All the electronics inside a rover's body, about 2 kg, sit on this one carrier, which must lift out complete from a room 371 mm wide (x) and 462 mm long (y) and rests on four M4 posts at x ±155, y ±140 from the centre. It holds four circuit boards of 110 x 80 mm, centred at x ±85, y ±176, each on four M3 standoffs with 4.2 mm press-in shanks at 100 x 70 mm, and seven cased units with two M4 threads each in their bases, spaced along y: computer (-85, -35) 120 apart, radio (-85, 92) 50, contactor (35, -92) 50, fuse holder (112, -92) 50, converters (30, 0) and (112, 0) 60, terminal strip (70, 90) 24. The rover jolts slowly over rocks, and two are needed a year.

Everything mounts on one plane, so a flat sheet does the job without a fold. I choose 2 mm 5052 aluminium, laser cut in a single pass, 330 x 446 mm with 8 mm corner radii. That leaves 8 mm free at each end of the room and about 20 mm at each side for lifting it out.

The holes come in two sizes. Sixteen of 4.2 mm take the boards' press-in standoffs. Eighteen of 4.5 mm clear M4 screws: four down into the posts and fourteen up into the units from below.

Five windows of 84 x 56 mm, under the four boards and the computer, take out about 125 g. They stay inside the hole patterns, so every fixing keeps solid sheet around it.

The model, in build123d:

```python
"""Electronics tray."""

from build123d import *

CLEAR = {3: 3.4, 4: 4.5, 5: 5.5, 6: 6.6, 8: 9, 10: 11}
SKIN = 2
TRAY = (330, 446)
TRAY_POSTS = (310, 280)
TRAY_WINDOW = (84, 56)
BOARD_HOLES = (100, 70)
BOARD_AT = (85, 176)
UNITS = {  # place, size, distance between the two screws
    "Computer": ((-85, -35), (110, 150, 42), 120),
    "Radio": ((-85, 92), (60, 70, 22), 50),
    "Contactor": ((35, -92), (70, 66, 56), 50),
    "Fuse holder": ((112, -92), (40, 70, 28), 50),
    "Converter 12 V": ((30, 0), (56, 76, 20), 60),
    "Converter 5 V": ((112, 0), (56, 76, 20), 60),
    "Terminal strip": ((70, 90), (130, 40, 26), 24),
}
SIDES = (-1, 1)


def corners(size):
    return [(i * size[0] / 2, j * size[1] / 2) for i in SIDES for j in SIDES]


BOARD_PLACES = [Pos(s * BOARD_AT[0], e * BOARD_AT[1]) * Rot(0, 0, 90 + 90 * e) for e in SIDES for s in SIDES]
BOARD_POSTS = [at * Pos(x, y) for at in BOARD_PLACES for x, y in corners(BOARD_HOLES)]
UNIT_SCREWS = [(x, y + s * apart / 2) for (x, y), _, apart in UNITS.values() for s in SIDES]

with BuildPart() as p:
    with BuildSketch():
        RectangleRounded(*TRAY, 8)
        for places, d in ((corners(TRAY_POSTS) + UNIT_SCREWS, CLEAR[4]), (BOARD_POSTS, 4.2)):
            with Locations(*places):
                Circle(d / 2, mode=Mode.SUBTRACT)
        with Locations(*BOARD_PLACES, Pos(*UNITS["Computer"][0])):
            RectangleRounded(*TRAY_WINDOW, 8, mode=Mode.SUBTRACT)
    extrude(amount=SKIN)

result = p.part
```
